A sensor column stands on top of a driverless truck, and this piece joins its lower end to the truck's deck so that the column can be taken off complete. From the column's axis, the deck has M8 threads 68 mm to each side and 38 mm to front and rear, and a 48 mm hole in the middle through which all the head's cables rise; the column is a steel box section, 100 mm across and 60 mm deep with 5 mm walls. Column and sensors weigh about 15 kg and are also clamped to the mast 383 mm above the deck; switches leave 100 mm of room to each side, the deck ends 69 mm behind the axis, and 300 are needed a year.

The clamp on the mast takes the column's tipping, so the foot has only to carry 15 kg, hold the column's lower end in place and let it be unscrewed. A flat plate does that. It is S235, 6 mm thick, laser-cut and welded under the box section.

At 164 × 104 mm it leaves 14 mm from each screw's axis to the nearest edges and stays clear of the switches and the deck's rear edge. The four holes are 9 mm, so the column can be shifted a little until it meets its clamp without strain. A 13 mm screw head keeps more than 11 mm from the column's side, enough for the weld and a key.

The middle hole is 48 mm like the deck's, so cables meet no step, and it lies inside the column's 50 mm clear depth. The corners have a radius of 8 mm because hands work round them.

CAD program (FreeCAD, mm):

```python
"""Column foot."""

import FreeCAD as App
import Part
from FreeCAD import Vector

SIDES = (1, -1)
CLEAR = {3: 3.4, 4: 4.5, 5: 5.5, 6: 6.6, 8: 9, 10: 11, 12: 13.5, 16: 17.5}
COLUMN_Y = -302
COLUMN_FOOT_T = 6
COLUMN_SCREWS = [(s * 68, COLUMN_Y + t * 38) for s in SIDES for t in SIDES]


def holes(points, d, depth):
    return [Part.makeCylinder(d / 2, depth, Vector(*p)) for p in points]


plate = Part.makeBox(164, 104, COLUMN_FOOT_T, Vector(-82, -52, 0))
corners = [e for e in plate.Edges if abs(e.Length - COLUMN_FOOT_T) < 1e-6]
plate = plate.makeFillet(8, corners)

cutters = [Part.makeCylinder(24, COLUMN_FOOT_T)]
cutters += holes([(x, y - COLUMN_Y, 0) for x, y in COLUMN_SCREWS], CLEAR[8], COLUMN_FOOT_T)

result = plate.cut(cutters).removeSplitter()
Part.show(result)
```
